The flight controller of a six-rotor drone measures its own tilt and acceleration, so it mustn't feel the rotors' buzz directly. This part stands between the controller and the circuit board below, and is all that holds the controller.

- Controller: 85 g, flat underside 48 x 66 mm, corner radius 4.
- Board: flat and varnished, with no components under the controller.
- Height: the leads above leave at most 6 mm between the two.
- Vibration: 50 Hz in hover, 67 Hz at full speed, and twice those as the blades pass.

The controller has to stay level and square to the board. Inside the sealed box it is dry and warm. We need 200 a year.

With only 85 g to hold, foam with adhesive on both faces can do both jobs: it bonds the controller down and lets it float. Separate rubber mounts would need screws and more height.

The pad is four squares of 8 x 8 mm, one under each corner of the controller. They stand 4 mm inside its edges, so they don't show or catch a lead, and so far apart they keep it level. At 6 mm thick they take up all the height available.

To weaken a buzz of 50 Hz, the controller's own bounce on the foam must be slower than 35 Hz. A single pad of 40 x 58 mm with rounded corners, 4 mm thick, would be loaded too lightly for that: 0.83 N over 2,306 mm² is 0.36 kPa, which hardly squeezes the foam. In a soft foam with a modulus of 50 kPa the bounce would be 93 Hz, so the 50 Hz would come through and the 100 Hz of the passing blades would be magnified. In that foam the four squares carry 3.3 kPa, sink by 0.4 mm and bring the bounce down to 25 Hz, which lets little more than a third of the 50 Hz through.

The squares are laser-cut from sheet, 800 a year for 200 controllers. How well the pad damps 50 Hz depends on the foam's grade and has to be tested on a running aircraft.

The model, in CadQuery, is one of the four equal squares:

```python
"""Damping pad: one of its four equal squares."""

import cadquery as cq

SQUARE, PAD_T = 8, 6  # the squares' centres are 16 and 25 from the controller's middle

result = cq.Workplane("XY").rect(SQUARE, SQUARE).extrude(PAD_T)
```
